Each of a robot carriage's two ribs runs in an open slot 13 mm wide, and this part goes on every rib end to push dust and small parts ahead of it at up to 1.45 m/s. The rib is 11 mm wide and central in the slot; heights are from the axis's underside. Its top is at 69 mm, the covers beside the slot reach from 59 mm to 66 mm on its inner side and 65 mm on its outer side, and the carriage's deck continues below at 56 mm. An M4 thread in the rib end, at 63 mm, takes a screw with a sleeve 6 mm across and 3.5 mm long. Some grease is about, the air is dry, and 4,000 are needed a year.

Grease rules out rubbers that swell in oil, so this is NBR. It is a flat shape with one hole, cut from 4 mm sheet on a steel-rule die.

Rubbing on anodised covers at 1.45 m/s would wear the edges and add friction. I make it 12.4 mm wide, 0.3 mm short of the slot on each side. It pushes small parts and coarse dust without touching the covers. Dust finer than the 0.3 mm gaps can slip past.

It is 12 mm high, from 56.5 to 68.5 mm. That covers the full depth of the slot, clears the deck by 0.5 mm and stays below the rib's top.

The 6 mm hole fits the sleeve. The screw pulls up on the 3.5 mm sleeve and squeezes the 4 mm rubber by an eighth, enough to grip it without bulging it into the covers. Corners of 1.5 mm radius resist tearing.

CAD program (FreeCAD, mm):

```python
"""Y wiper. The origin is the hole's centre on the rib end, 63 mm above the axis's underside; y points up, z out of the rib end."""

import FreeCAD as App
import Part
from FreeCAD import Vector

SLOT_PLAY = 1  # each side of a carriage rib
WIPER_T = 4
WIPER_SLEEVE_D = 6
rib_w = 11
wiper_h = 12

half = rib_w / 2 + SLOT_PLAY - 0.3

wiper = Part.makeBox(2 * half, wiper_h, WIPER_T, Vector(-half, -6.5, 0))
corners = [e for e in wiper.Edges if e.BoundBox.ZLength > WIPER_T / 2]
wiper = wiper.makeFillet(1.5, corners)

result = wiper.cut(Part.makeCylinder(WIPER_SLEEVE_D / 2, WIPER_T + 2, Vector(0, 0, -1)))
Part.show(result)
```
